Users lock the tilt joint of a microphone boom with this handle, bare-handed, many times a day. It runs on an M6 carriage bolt that can't turn, and bears on a steel washer, 18 mm across. With the joint closed, the bolt's end stands 9.4 mm beyond the washer's face.

The joint needs 1,250 N of pull, which takes about 1.5 N m on the handle. Fingers must get behind it without scraping the joint's cheek, which lies just under the washer. The bolt's end should be covered, since hands and cables pass close by. Indoors, damp hands. Please plan for 30,000 a year.

1.5 N m is too much for a small round knob: on a 25 mm one the fingers would need 60 N on each side. Two wings, 54 mm across, bring that down to about 28 N at each tip.

It is die-cast in A380 aluminium, which is light and takes a tapped M6 thread without an insert. The thread is 14 mm deep in a blind hole drilled to 17 mm. All 9.4 mm of bolt engage, with room left for the joint to close further, and the bolt's end stays covered.

The hub is 15 mm across where it meets the washer and narrows upward into the wings. The wings rise from it, and at their tips the lower edge is 11 mm above the washer, so fingers fit behind. They are 6 mm thick with 1 mm rounds along the edges. The die parts along their middle plane, and their edges have 4° of draft from there.

CAD program (FreeCAD, mm):

```python
"""Wing."""

import math
import FreeCAD as App
import Part
from FreeCAD import Vector

M6 = 6
WING_SPAN, WING_H, WING_T, WING_HUB_D, WING_THREAD = 54, 32, 6, 15, 14


def tan(angle):
    return math.tan(math.radians(angle))


def turned(profile):
    """A solid of revolution about Z from its (radius, z) points."""
    points = [Vector(x, 0, z) for x, z in profile]
    face = Part.Face(Part.makePolygon(points + points[:1]))
    return face.revolve(Vector(0, 0, 0), Vector(0, 0, 1), 360)


def drilled(d, depth, pitch, tapped):
    """A drilled hole with its point, up from z = 0, tapped to d."""
    r = round(d - pitch, 1) / 2
    return turned([(0, 0), (d / 2, 0), (d / 2, tapped), (r, tapped), (r, depth), (0, depth + r / tan(59))])


def wing_casting():
    """Its hub stands on z = 0."""
    tip, r = WING_SPAN / 2, WING_HUB_D / 2
    lower = Part.makePolygon([
        Vector(-tip, 0, WING_H - 8),
        Vector(-tip, 0, 11),
        Vector(-r + 2, 0, 4),
        Vector(r - 2, 0, 4),
        Vector(tip, 0, 11),
        Vector(tip, 0, WING_H - 8),
    ])
    top = Part.Arc(Vector(tip, 0, WING_H - 8), Vector(0, 0, WING_H), Vector(-tip, 0, WING_H - 8))
    side = Part.Face(Part.Wire(lower.Edges + [top.toShape()]))

    # Offsetting in and back out rounds the corners to 2; the two lowest are buried in the hub
    core = side.makeOffset2D(-2)
    sections = []
    for y in (-WING_T / 2, 0, WING_T / 2):
        section = core.makeOffset2D(2 - abs(y) * tan(4)).Wires[0]
        sections.append(section.translated(Vector(0, y, 0)))
    wings = Part.makeLoft(sections, True, True)
    rims = [e for e in wings.Edges if all(abs(abs(v.Y) - WING_T / 2) < 1e-3 for v in e.Vertexes)]
    wings = wings.makeFillet(1, rims)

    shoulder = WING_THREAD + 5
    hub = turned([(0, 0), (r, 0), (r - 2.5, shoulder), (0, WING_THREAD + 10)])
    hub = hub.makeFillet(4, [e for e in hub.Edges if all(abs(v.Z - shoulder) < 1e-3 for v in e.Vertexes)])
    return wings.fuse(hub)


result = wing_casting().cut(drilled(M6, WING_THREAD + 3, 1, WING_THREAD)).removeSplitter()
Part.show(result)
```
